- Closes the rear wall of a contest robot in front of the motor electronics, which the crew wants to see, and holds a cooling fan.
- Datum: the lower M3 screw on the centreline; y to the left, z up.
- It lies against the inner faces of two aluminium rails, with M3 screws at z 0 and 131 mm.
- The opening: uprights at y ±76 mm, the rails' level legs at z -10 and 138 mm. The sheet is lowered in from above before the upper rail is fitted.
- Fan: 50 x 50 mm with a 46 mm air passage, centre at y 48, z 35 mm, M3 screws on a 40 mm square. The fan sits inside and its filter outside, and the same screws clamp both.
- Load: fan and filter, 0.4 N.
- Indoors; one a year.

The electronics must stay visible, so the sheet is clear polycarbonate, 2 mm thick. It is milled to shape, because a laser chars and yellows the edges of polycarbonate. The load is next to nothing, and the thickness only has to keep the sheet flat under the fan's screws.

It measures 151 x 145 mm. That leaves 0.5 mm to each upright, 2 mm to the lower rail's level leg and 1 mm to the upper one's, so it drops in freely. The two holes for the rails are 4 mm, which lets the plastic move round its M3 screws.

The fan's opening is 46 mm, the same as its air passage, so the sheet doesn't throttle it. The four fan holes are 3.4 mm; between each and the opening 3.6 mm of plastic remains, and nearly 6 mm to the sheet's edge.

The part in FreeCAD (millimetres):

```python
"""Rear sheet. The solid's x runs to the left, y up and z forward from the face that lies on the rails.
Its origin is 74 mm below the brief's datum, so the lower rail screw is at x 0, y 74.
Names in Y and Z are in the robot's axes: x forward, y to the left, z up."""

import FreeCAD as App
import Part
from FreeCAD import Vector

LEG = 15  # the frame's angle
SHEET = 2
UPRIGHT_Y = 91
LOW_SCREW_Z = 74
MID_SCREW_Z = 205
NOTCH_PLAY = 0.5
REAR_SHEET_Z = (66, 211)
FAN_Y, FAN_Z = 48, 109
LOOSE_HOLE = 4  # lets plastics move under an M3 screw
CLEARANCE = {2: 2.4, 3: 3.4, 4: 4.5, 6: 6.6, 8: 9, 10: 10.5}
FAN_PITCH = 40
FAN_BORE = 46


def spread(middle, pitch):
    return middle - pitch / 2, middle + pitch / 2


def span(pair):
    return pair[1] - pair[0]


def hole(x, y, d):
    """A cutter through the sheet."""
    return Part.makeCylinder(d / 2, SHEET + 2, Vector(x, y, -1))


half_width = UPRIGHT_Y - LEG - NOTCH_PLAY
sheet = Part.makeBox(2 * half_width, span(REAR_SHEET_Z), SHEET, Vector(-half_width, REAR_SHEET_Z[0], 0))
sheet = sheet.makeFillet(1, [e for e in sheet.Edges if abs(e.Length - SHEET) < 1e-6])

holes = [hole(FAN_Y, FAN_Z, FAN_BORE)]
holes += [hole(0, z, LOOSE_HOLE) for z in (LOW_SCREW_Z, MID_SCREW_Z)]
holes += [hole(y, z, CLEARANCE[3]) for y in spread(FAN_Y, FAN_PITCH) for z in spread(FAN_Z, FAN_PITCH)]

result = sheet.cut(Part.makeCompound(holes))
Part.show(result)
```
